- Right half of a toy helicopter's hollow tail boom, which carries a fin and two tail planes. 100,000 a year.
- Datum: floor under the rear axle; x rearward, z up, y out from the centre plane, in mm.
- Left half: meets it at y 0, with screw bosses at (x, z) = (104, 52), (152, 62) and (180, 58).
- Fin: tongue 2.4 thick on the centre plane, x 146 to 186, entering from above. It is pierced at the last two screw positions.
- Tail plane: tongue x 118 to 140, 2.4 thick at z 65, reaching in to y 11.
- Chassis: flat on top at z 37, as far back as x 92. The front end of the tail stands on it.
- Base cover: its rear wall is open up to z 62.2, and out to y 8.6 at the bottom and 8.1 at the top. Inside, that wall's face slopes from x 89.2 at z 47 to 88.8 at z 65. Ribs face it at about x 86.4, from y 7 outward. The cover comes down over the tail.
- Children will pick up the toy, about 1 kg, by its tail.

Split on the centre plane, a hollow boom becomes two open shells that draw straight out. This one is ABS with 1.5 mm walls.

At the front the boom narrows to a neck, 8 mm on this side, that passes the cover's opening. Behind the wall a flange stands 3.5 mm proud of the neck. It thins from 3.15 mm at the bottom to 2.3 mm at the top, so that the cover can wedge it tight as it comes down, with no screw. It has no draft: 1 degree would take 0.12 to 0.2 mm off each face where the wall and ribs grip it, and leave it loose by 0.12 mm at the top and 0.27 mm at z 47. Without draft it just fills the room between ribs and wall, which is 89.20 - 86.35 = 2.85 mm at z 47 and 88.84 - 86.54 = 2.3 mm at z 65. The mould is polished along this draw of 11.5 mm, and opened by a few hundredths if the first flanges fit loosely. The left half's flange must also be without draft out to 11.5 mm, which is asked of its designer. Lifting the toy by its tail loads this overhang most, and that is to be tested.

Three wells, 5.6 mm across, sink the screw heads, with 1.6 mm of plastic under each. The rear two end 1.2 mm short of the centre plane, so that the screws clamp the fin's tongue between the halves. A slot in the side, with 0.1 mm of play above and below, takes the tail plane's tongue for gluing.

The part in FreeCAD (millimetres):

```python
"""Tail right."""

import math
import FreeCAD as App
import Part
from FreeCAD import Vector

OUT = Vector(0, 1, 0)  # away from the centre plane
WALL, THIN = 1.6, 1.5
DRAFT, RIB_DRAFT = 1, 0.6  # upright walls lean by this
CLEAR = 2.9
WELL = 5.6
SEAM = 37
TAIL = [(92.3, 0, 37.2), (92.5, 12, 37.6), (92.8, 21, 47), (92.8, 21, 68), (92.6, 13, 77), (92.3, 0, 77.5),
        (135, 0, 37), (135, 9, 37.4), (135, 17, 47), (135, 17, 70), (135, 11, 77), (135, 0, 77.4),
        (204, 0, 44), (203.7, 6, 44.4), (203.4, 11, 49), (203.4, 11, 63), (203.7, 7, 66.5), (204, 0, 67)]
TAIL_NECK, TAIL_NECK_TOP = 8, 62
TAIL_SCREWS = [(104, 52), (152, 62), (180, 58)]
FIN_TONGUE = (146, 186, 1.2)
PLANE_Z = 65
PLANE_TONGUE = (118, 140)


def contour(corners, y):
    """A closed outline through corners (x, z), drawn at y."""
    points = [Vector(x, y, z) for x, z in corners]
    return Part.makePolygon(points + points[:1])


def taper(length, draft=DRAFT):
    return abs(length) * math.tan(math.radians(draft))


def rect(u0, u1, v0, v1, inset=0.0):
    return [(u0 + inset, v0 + inset), (u1 - inset, v0 + inset), (u1 - inset, v1 - inset), (u0 + inset, v1 - inset)]


def prism(sides, start, end):
    """A rectangle extruded from start to end, narrowing by its draft."""
    wires = [contour(rect(*sides), start), contour(rect(*sides, taper(end - start)), end)]
    return Part.makeLoft(wires, True, True)


def bore(at, d, start, end):
    return Part.makeCylinder(d / 2, end - start, Vector(at[0], start, at[1]), OUT)


def post(at, d, root, top):
    """A boss that is d across at its top and grows toward its root."""
    return Part.makeCone(d / 2, d / 2 + taper(top - root, RIB_DRAFT), root - top, Vector(at[0], top, at[1]), OUT)


def triples(items):
    return [(a, b, c) for i, a in enumerate(items)
            for j, b in enumerate(items[i + 1:], i + 1)
            for c in items[j + 1:]]


def faceted(corners, wall=0.0, reach=1.0):
    """The convex body with flat facets between corners (x, y, z). With wall: the room inside it, which runs out by reach through the facet on the centre plane."""
    corners = [Vector(*c) for c in corners]
    facets, points, faces = [], [], []
    for a, b, c in triples(corners):
        normal = (b - a).cross(c - a)
        size = normal.Length
        if size > 1e-6:
            for n in (normal / size, normal / -size):
                if all(n.dot(p - a) < 1e-7 for p in corners) and all(n.dot(m) < 1 - 1e-12 for m, _ in facets):
                    is_open = wall > 0 and n.dot(OUT) < -0.99
                    facets.append((n, n.dot(a) + (reach if is_open else -wall)))
    for (n, d), (m, e), (k, f) in triples(facets):
        volume = n.dot(m.cross(k))
        if abs(volume) > 1e-9:
            p = (m.cross(k) * d + k.cross(n) * e + n.cross(m) * f) / volume
            if all(q.dot(p) < g + 1e-8 for q, g in facets) and all((p - q).Length > 1e-6 for q in points):
                points.append(p)
    for n, d in facets:
        rim = [p for p in points if abs(n.dot(p) - d) < 1e-7]
        if len(rim) > 2:
            mid = sum(rim, Vector()) / len(rim)
            first = rim[0] - mid
            rim = sorted(rim, key=lambda p: math.atan2(n.dot(first.cross(p - mid)), first.dot(p - mid)))
            faces.append(Part.Face(Part.makePolygon(rim + rim[:1])))
    return Part.Solid(Part.Shell(faces))


def tail_half():
    """The half before its bosses: a shell with a neck, whose flange is a wedge between the cover's rear wall and its ribs."""
    flange = [(86.2, SEAM + 0.1), (89.35, SEAM + 0.1), (88.8, TAIL_NECK_TOP + 3), (86.5, TAIL_NECK_TOP + 3)]
    # The flange has no draft, so that wall and ribs grip it out to its edge
    half = faceted(TAIL).fuse([
        prism((87, 95, SEAM + 0.1, TAIL_NECK_TOP), 0, TAIL_NECK),
        Part.Face(contour(flange, 0)).extrude(OUT * (TAIL_NECK + 3.5))])
    return half.removeSplitter().cut([
        faceted(TAIL, THIN),
        prism((88.2, 97, SEAM + 2.6, TAIL_NECK_TOP - WALL), -1, TAIL_NECK - WALL),
        prism((FIN_TONGUE[0] - 0.2, FIN_TONGUE[1] + 0.2, 62, 80), -1, FIN_TONGUE[2] + 0.05),
        Part.makeBox(PLANE_TONGUE[1] - PLANE_TONGUE[0] + 0.4, 12, 2.6,
                     Vector(PLANE_TONGUE[0] - 0.2, 10, PLANE_Z - 1.3))])


def tail_seat(at):
    """How far off the centre plane a tail boss ends: those at the fin clamp its tongue."""
    return FIN_TONGUE[2] * (at[0] > FIN_TONGUE[0])


room = faceted(TAIL, 1)
tail = tail_half().fuse([post(at, WELL + 2.8, 22, tail_seat(at)).common(room) for at in TAIL_SCREWS])
tail = tail.removeSplitter()
tail = tail.cut([post(at, WELL, 23, tail_seat(at) + WALL) for at in TAIL_SCREWS]
                + [bore(at, CLEAR, 0, 5) for at in TAIL_SCREWS])

result = tail.removeSplitter()
Part.show(result)
```
